A training drone needs its forward camera held between two frame plates, which are 20 mm apart. Take as datum the lower plate's top face, under the camera's centre, with y forward.

The camera is a block 19 mm wide, 11 deep and 17 high, and weighs 8 g. It has one M2 thread, 5 mm deep, in the middle of each side. Its lens, 12 mm across, looks forward, and it must stay level. The plate offers two M2.5 threads at (±17, 3). Frame arms leave 55 mm of width on that line, narrowing by 2 mm for each millimetre aft.

A hard landing loads the camera with about 60 times its weight, 5 N. The camera is put in from above before the bracket is fitted. 120 a year.

With 5 N to carry, shape matters more than strength. At 120 a year a small U with ears is simplest printed in PA12 powder, without tooling or supports.

Two cheeks, 2 mm thick and 9 mm wide, stand 19.6 mm apart, so the camera has 0.3 mm of play on each side. Their upper edges open outwards to guide it in. The M2 screws pass through 2.4 mm holes 9.5 mm above the plate.

Two screws on one line would let the camera nod. The floor between the cheeks is therefore 1 mm thick and puts the camera's underside right on it; any turn about the screws presses an edge into the floor. That keeps the view level without a third screw.

The camera's top then lies at 18 mm, 2 mm under the upper plate. The ears are 2 mm thick and 8 mm wide, with 2.9 mm holes. Overall the bracket is 42 mm wide, clear of the arms.

CAD program (CadQuery, mm):

```python
"""Camera bracket."""

import cadquery as cq

SIDES = (-1, 1)
CLEAR_M2 = 2.4
CLEAR_M25 = 2.9
LEAD_IN = 0.4
CAMERA_SIZE = (19, 11, 17)
BRACKET_T, BRACKET_FLOOR, BRACKET_PLAY, BRACKET_EAR, EAR_W, EAR_Y, CHEEK_W = 2, 1, 0.3, 17, 8, 3, 9


def both_halves(half):
    return half + [(-x, y) for x, y in reversed(half)]


half, pivot = CAMERA_SIZE[0] / 2 + BRACKET_PLAY, CAMERA_SIZE[2] / 2 + BRACKET_FLOOR
top = pivot + CHEEK_W / 2

cheeks = (
    cq.Workplane("YZ")
    .moveTo(-CHEEK_W / 2, 0)
    .lineTo(CHEEK_W / 2, 0)
    .lineTo(CHEEK_W / 2, pivot)
    .threePointArc((0, top), (-CHEEK_W / 2, pivot))
    .close()
    .moveTo(0, pivot)
    .circle(CLEAR_M2 / 2)
    .extrude(half + BRACKET_T, both=True)
)
ears = (
    cq.Workplane("XY")
    .center(0, EAR_Y)
    .slot2D(2 * BRACKET_EAR + EAR_W, EAR_W)
    .pushPoints([(s * BRACKET_EAR, 0) for s in SIDES])
    .circle(CLEAR_M25 / 2)
    .extrude(BRACKET_T)
)
# the gap between the cheeks, with its lead-in
gap = (
    cq.Workplane("XZ")
    .polyline(both_halves([(half, BRACKET_FLOOR), (half, top - 2 * LEAD_IN), (half + 2 * LEAD_IN, top)]))
    .close()
    .extrude(CHEEK_W, both=True)
)

result = cheeks.union(ears).cut(gap)
```
